One side of a steered wheel's fork also carries the wheel's gearbox; 40 are needed a year. From the axle's centre, with up positive, it holds a 40 mm axle at zero and, at 138 up, a gearbox with a 130 pilot and four M10 screws on a 165 circle. That distance sets a module 4 gear pair, loaded with 7 kN, or 13 at peak. The fork's top plate lies at 268 up. A grease-tight gear case, 244 wide, covers the inner face from 115 below to 215 up. It takes M8 screws at (±100, -93), (±105, 75) and (±82, 150), 8 mm dowels at (±108, -65), and M10 plugs at (0, -98) and (-98, 0). The wheel bears 13 kN, shared with the fork's other side. The floor is 150 below the axle; keep 30 clear.

The gear mesh decides this part. If axle and gearbox sat in separate pieces, welding the fork would change their distance. I put both seats in one 20 mm plate of S355 and bore them from one zero while the plate is still loose. The only weld is along the top edge, 65 mm from the gearbox's pilot, so it hardly pulls them.

The outline is laser-cut, 244 mm wide like the gear case, because the plate is also the case's outer wall. It ends 115 mm below the axle, which leaves 35 mm to the floor, and its lower corners are rounded to 22 mm.

Beside the 130 mm pilot bore, 57 mm of plate remains on each side, and 53 mm between the two bores, ample for 13 kN. The case screws pass through 8.4 mm holes from outside. The gearbox and plug holes are tapped M10, and the two dowel holes are reamed.

CAD program (CadQuery, mm):

```python
"""Drive plate. The side of the fork that carries the gearbox, and the outer wall of the gear case. The origin is on the axle; its inner face is up."""

import math
import cadquery as cq

WHEEL_D = 300
AXLE_Z = WHEEL_D / 2
AXLE_D = 40
FORK_T = 20
FORK_W = 244
MODULE = 4
PINION_Z = 18
GEAR_Z = 51
DRIVE_R = MODULE * (PINION_Z + GEAR_Z) / 2
CASE_LOW = -115
CASE_R = 22
CASE_SCREWS = [(s * x, y) for s in (-1, 1) for x, y in ((100, -93), (105, 75), (82, 150))]
CASE_DOWELS, CASE_DOWEL, CASE_PLUGS = [(-108, -65), (108, -65)], (8, 30, 12), [(0, -98), (-98, 0)]  # dowel: diameter, length, length in the case; drain and filler
SWIVEL_Z = 418
TRACTION_BOX = (140, 150, 130, 165, 10, 22)


def polar(radius, angle):
    return radius * math.cos(math.radians(angle)), radius * math.sin(math.radians(angle))


def circle_of(pcd, count, start=0):
    return [polar(pcd / 2, start + 360 * k / count) for k in range(count)]


def box_screws(box):
    return circle_of(box[3], 4, 45)


FORK_TOP = SWIVEL_Z - AXLE_Z

plate = (
    cq.Workplane("XY")
    .center(0, (CASE_LOW + FORK_TOP) / 2)
    .rect(FORK_W, FORK_TOP - CASE_LOW)
    .extrude(FORK_T)
    .faces("<Y")
    .edges("|Z")
    .fillet(CASE_R)
    .faces(">Z")
    .workplane(origin=(0, 0, 0))
    .hole(AXLE_D)
    .pushPoints([(0, DRIVE_R)])
    .hole(TRACTION_BOX[2])
    .pushPoints([(x, DRIVE_R + y) for x, y in box_screws(TRACTION_BOX)])
    .hole(TRACTION_BOX[4])
)
for places, d in ((CASE_SCREWS, 8.4), (CASE_DOWELS, CASE_DOWEL[0]), (CASE_PLUGS, 10)):
    plate = plate.pushPoints(places).hole(d)

result = plate
```
